Two of these hold a lifting unit to the floor of an automated vehicle, one at each end, so 1,000 are needed a year.

Take the datum where the unit's end face meets the floor, in the middle of its width, with x pointing away from the unit.
- End face: a steel wall 90 mm wide with M5 threads at y = ±12, 10.5 mm up.
- Floor: M6 screws at x = 14, y = ±38.
- Load: towing across the vehicle pulls up to 760 N upward at one floor screw. It repeats in service.
- Room: 30 mm outward and 40 mm up; a motor hangs above.
- Both rows of screws must be reached with a hexagon key once the unit stands in place.
- Dry, dusty surroundings.

A bent angle joins the two faces with one bend and no weld. With 3 mm sheet the floor screw would pull 12.5 mm from the middle of the upright leg: 760 x 12.5 = 9,500 N mm. If 25 mm of width works, such sheet has a section modulus of 37.5 mm³ and would see about 250 MPa. That is above the yield of plain S235, though not of S355.

The pull repeats, though, and 3 mm has no reserve against fatigue even in S355. The stress would swing 125 MPa either way about a mean of 125 MPa. A cold-forming S355 has a tensile strength of at least 430 MPa and, with its rolled surface, endures about 170 MPa either way about zero: 125/170 + 125/430 = 1.03, where 1 is the limit. The sheet is therefore 4 mm thick. Then 760 x 12 = 9,120 N mm on 66.7 mm³ gives 137 MPa, and the same sum comes to 0.56.

At that stress plain S235 would not yield, but in 4 mm sheet it needs an inside radius of about 5 mm, which would run under the heads of the M5 screws. The foot stays in the cold-forming S355, which takes a 2 mm inside radius.

The angle is 90 mm long, as wide as the wall. It reaches 25 mm out and 16 mm up. An M5 head of 8.5 mm, centred 10.5 mm up, just clears the bend's inner radius, which ends 6 mm up.

The holes lie close to the bend, which could pull them out of round. They are therefore drilled after bending, in a jig: 6.6 mm for the floor and 5.5 mm for the wall. Tumbling rounds the edges before powder coating.

The part in build123d (millimetres):

```python
"""Foot."""

from build123d import *

CLEAR = {3: 3.4, 4: 4.5, 5: 5.5, 6: 6.6}
BOX_W = 106
PLATE_T = 8
INNER_W = BOX_W - 2 * PLATE_T
FOOT_T, FOOT_R, FOOT_REACH, FOOT_H = 4, 2, 25, 16  # 3 mm sheet would fail by fatigue; the bend must end below the M5 heads
FOOT_HOLES = [(14, y) for y in (-38, 38)]
FOOT_SCREW_YS, FOOT_SCREW_Z = (-12, 12), 10.5


def facing(at, way):
    """A place whose z axis points along way."""
    return Location(Plane(at, z_dir=way))


def drill_through(places, d):
    with Locations(*places):
        Hole(d / 2)


with BuildPart() as foot:
    with BuildSketch(Plane.XZ) as angle:
        Polygon((0, 0), (FOOT_REACH, 0), (FOOT_REACH, FOOT_T), (FOOT_T, FOOT_T), (FOOT_T, FOOT_H), (0, FOOT_H), align=None)
        fillet(angle.vertices().sort_by_distance((FOOT_T, FOOT_T))[0], FOOT_R)
        fillet(angle.vertices().sort_by_distance((0, 0))[0], FOOT_R + FOOT_T)
    extrude(amount=INNER_W / 2, both=True)
    drill_through(FOOT_HOLES, CLEAR[6])
    drill_through([facing((0, y, FOOT_SCREW_Z), (1, 0, 0)) for y in FOOT_SCREW_YS], CLEAR[5])

result = foot.part
```
